- Protects a glass sphere on a deep-sea lander, as the outward half of a two-part case.
- Datum: the joint plane, through the sphere's centre.
- Sphere: 432 mm in diameter, 17.2 kg, held by soft pads. They need about 30 mm of room at the joint plane and 50 mm at the pole, where the pad is 100 mm square.
- One in nine cases holds a 330 mm sphere on thicker pads.
- Other half: same flange outline, with M6 bolts at (±241, ±159) and (±159, ±241).
- Frame: four M8 bolts at (±200, ±200), in welded seats that scatter by a millimetre or so.
- The next case stands 544 mm away, centre to centre.
- Load: 340 N across the axis in a crane snatch; knocks on deck. The ninth case, with the 330 mm sphere, hangs instead by four tethers from plates on its M6 bolts, and a snatch pulls 1 kN at each corner.
- Sea water inside and out at 61 MPa.
- 27 a year.

At 27 a year a mould for a part this size would not pay, but a forming plug does. HDPE is tough when knocked, lighter than water and does not corrode. The shell is drawn to a 4 mm wall with 3° of draft on the walls of its band and boss. The ribs' flanks start with only 1 to 1.5° at the band, and reach 3° about 15 mm higher.

The flange is an octagon 540 mm across, so neighbouring cases clear by 4 mm. Its corners carry the bolts: 6.6 mm holes close the case, and 11 mm holes for the M8 bolts take up the scatter of the seats. A tether's 1 kN on two M6 bolts, through both 4 mm flanges, presses on the plastic with 1000 / (2 × 6 × 8) = 10 MPa, under half of HDPE's yield of about 25 MPa.

Inside, the band leaves 32 mm round the sphere. The end boss is 290 mm high with a dished top, which leaves 50 mm for the pad. Eight ribs stiffen the dome; two of them are wider up to a step. Four 10 mm holes in the dish let the sea in, so the thin wall never carries pressure.

CAD program (FreeCAD, mm):

```python
"""Outer shell."""

import math
import FreeCAD as App
import Part
from FreeCAD import Vector


def sin(angle):
    return math.sin(math.radians(angle))


def cos(angle):
    return math.cos(math.radians(angle))


def polar(radius, angle):
    return radius * cos(angle), radius * sin(angle)


def circle_of(radius, count, first=0):
    return [polar(radius, first + 360 * k / count) for k in range(count)]


def swung(point, angle):
    """A point turned clockwise by that angle about the origin."""
    return point[0] * cos(angle) + point[1] * sin(angle), point[1] * cos(angle) - point[0] * sin(angle)


M6_HOLE = 6.6
SHELL_T, SHELL_HOLE = 4, 11  # each corner's middle hole leaves room for the scatter of the welded seat
FLOOD_D, FLOOD_IN, FLOOD_FIRST = 10, 29, 67.5  # four holes inside each boss's rim let the sea in
FLANGE, FLANGE_FLAT = 540, 310
BOLT_CORNER, BOLT_PITCH = 200, 58
BAND_R, BAND_H, DOME_Z, DOME_R = 252, 30, 18, 227
RIBS, RIB_R, RIB_TOP, RIB_ARC, RIB_FLANK, SHELL_EDGE = 8, 246, 48, 65, 30, 8
STEP_R, STEP_W, STEP_ARC, STEP_AT, STEP_EDGE = 248, 110, 38, 112.5, 6  # two opposite ribs are wide up to a step
SHELL_DRAFT, BOSS_EDGE = 3, 14
OUTER_BOSS = (290, 132, 20)  # height, radius, depth of its dish
ORIGIN, PLUS_Z = Vector(0, 0, 0), Vector(0, 0, 1)
MINUS_Y = Vector(0, -1, 0)


def holes(places, diameter):
    """Round holes, as cylinders to cut from the flange."""
    return [Part.makeCylinder(diameter / 2, SHELL_T + 2, Vector(x, y, -1)) for x, y in places]


def rounded(points, radii):
    """A flat face with a radius at each corner; 0 leaves the corner sharp."""
    corners = []
    for k, (p, r) in enumerate(zip(points, radii)):
        if not r:
            corners.append((p,))
            continue
        a = (points[k - 1] - p).normalize()
        b = (points[(k + 1) % len(points)] - p).normalize()
        half = a.getAngle(b) / 2
        run = r / math.tan(half)
        middle = p + (a + b).normalize() * (r / math.sin(half) - r)
        corners.append((p + a * run, middle, p + b * run))
    edges = []
    for k, corner in enumerate(corners):
        edges.append(Part.LineSegment(corners[k - 1][-1], corner[0]).toShape())
        if len(corner) == 3:
            edges.append(Part.Arc(*corner).toShape())
    return Part.Face(Part.Wire(edges))


MIDDLE, OUTER = (0,), (-1, 1)  # a corner's middle bolt holds the float on the frame; the outer two close its shell


def corner_bolts(angle, steps):
    """Bolts on one corner of a float's flange."""
    return [swung((BOLT_CORNER + k * BOLT_PITCH * cos(45), BOLT_CORNER - k * BOLT_PITCH * cos(45)), angle) for k in steps]


def dish_radius(boss):
    _, radius, dish = boss
    return ((radius - 20) ** 2 + dish ** 2) / (2 * dish)


def rib_section(radius, width, inset):
    crest, flank = radius - inset, math.tan(math.radians(RIB_FLANK))
    half, root = width / 2 + inset * (flank - 1 / cos(RIB_FLANK)), DOME_R - 32
    points = (root, -half - (crest - root) * flank), (crest, -half), (crest, half), (root, half + (crest - root) * flank)
    return [Vector(x, y, DOME_Z) for x, y in points]


def step_section(inset):
    """The wide rib's section: its crest is an arc about the dome's centre."""
    low_root, _, corner, high_root = rib_section(BAND_R, STEP_W, inset)
    ball, edge = STEP_R - inset, SHELL_EDGE - inset
    centre = Vector(0, 0, DOME_Z)
    normal = Vector(sin(RIB_FLANK), cos(RIB_FLANK), 0)
    along = Vector(cos(RIB_FLANK), -sin(RIB_FLANK), 0)
    reach = (corner - centre).dot(normal) - edge
    pivot = normal * reach + along * math.sqrt((ball - edge) ** 2 - reach ** 2)
    outward = pivot * (1 / (ball - edge))
    high = [
        centre + outward * ball,
        centre + pivot + (normal + outward).normalize() * edge,
        centre + pivot + normal * edge,
    ]
    low = [Vector(p.x, -p.y, p.z) for p in reversed(high)]
    return Part.Face(Part.Wire([
        Part.LineSegment(low_root, low[0]).toShape(),
        Part.Arc(*low).toShape(),
        Part.Arc(low[2], Vector(ball, 0, DOME_Z), high[0]).toShape(),
        Part.Arc(*high).toShape(),
        Part.LineSegment(high[2], high_root).toShape(),
        Part.LineSegment(high_root, low_root).toShape(),
    ]))


def shell_skin(boss, inset):
    """The body inside a shell's outer skin, or so far inside it: band, dome, boss and ribs."""
    height, radius, dish = boss
    lean = math.tan(math.radians(SHELL_DRAFT))
    centre = Vector(0, 0, DOME_Z)

    band, top, rim = BAND_R - inset, height - inset, radius - inset
    points = (0, 0), (band, 0), (band - (BAND_H - inset) * lean, BAND_H - inset), (rim + (top - BAND_H) * lean, BAND_H - inset), (rim, top), (0, top)
    section = rounded([Vector(x, 0, z) for x, z in points], (0, 0, SHELL_EDGE - inset, 0, BOSS_EDGE - inset, 0))
    skin = section.revolve(ORIGIN, PLUS_Z, 360)
    skin = skin.fuse(Part.makeSphere(DOME_R - inset, centre, PLUS_Z, 0, 90, 360))
    skin = skin.cut(Part.makeSphere(dish_radius(boss) + inset, Vector(0, 0, height - dish + dish_radius(boss))))
    skin = skin.removeSplitter()

    edge = SHELL_EDGE - inset
    rib = rounded(rib_section(RIB_R, RIB_TOP, inset), (0, edge, edge, 0)).revolve(centre, MINUS_Y, RIB_ARC)

    step = step_section(inset).revolve(centre, MINUS_Y, RIB_ARC)
    beyond = Part.makeBox(300, 300, 300, Vector(0, -150, -inset))
    beyond.rotate(ORIGIN, Vector(0, 1, 0), -STEP_ARC)
    beyond.translate(centre)
    step = step.cut(beyond).Solids[0]
    inward = Vector(sin(STEP_ARC), 0, -cos(STEP_ARC))
    end = min(step.Faces, key=lambda f: f.CenterOfMass.dot(inward))
    # all edges of the step's end but the one at its root
    step = step.makeFillet(STEP_EDGE - inset, sorted(end.Edges, key=lambda e: e.CenterOfMass.x)[1:])

    ribs = [rib.rotated(ORIGIN, PLUS_Z, 180 / RIBS + 360 * k / RIBS) for k in range(RIBS)]
    steps = [step.rotated(ORIGIN, PLUS_Z, STEP_AT + 180 * k) for k in range(2)]
    return skin.multiFuse(ribs + steps).removeSplitter()


FLANGE_CORNERS = [swung(p, 90 * k) for k in range(4) for p in ((FLANGE_FLAT / 2, FLANGE / 2), (FLANGE / 2, FLANGE_FLAT / 2))]
SEAT_BOLTS, CLOSING_BOLTS = ([p for k in range(4) for p in corner_bolts(90 * k, steps)] for steps in (MIDDLE, OUTER))


def flood_holes(boss):
    """The place and the inward normal of each hole in a boss's dish."""
    height, radius, dish = boss
    centre, r = Vector(0, 0, height - dish + dish_radius(boss)), dish_radius(boss)
    normals = [Vector(x / r, y / r, -math.sqrt(r * r - x * x - y * y) / r) for x, y in circle_of(radius - FLOOD_IN, 4, FLOOD_FIRST)]
    return [(centre + normal * r, normal) for normal in normals]


def shell(boss):
    corners = [Vector(x, y, 0) for x, y in FLANGE_CORNERS[::-1]]
    half = Part.Face(Part.makePolygon(corners + corners[:1])).extrude(Vector(0, 0, SHELL_T))
    half = half.cut(holes(SEAT_BOLTS, SHELL_HOLE) + holes(CLOSING_BOLTS, M6_HOLE))
    half = half.fuse(shell_skin(boss, 0)).removeSplitter()
    half = half.cut(shell_skin(boss, SHELL_T))
    half = half.cut([
        Part.makeCylinder(FLOOD_D / 2, 3 * SHELL_T, at - normal * (1.5 * SHELL_T), normal)
        for at, normal in flood_holes(boss)
    ])
    return half.removeSplitter()


result = shell(OUTER_BOSS)
Part.show(result)
```
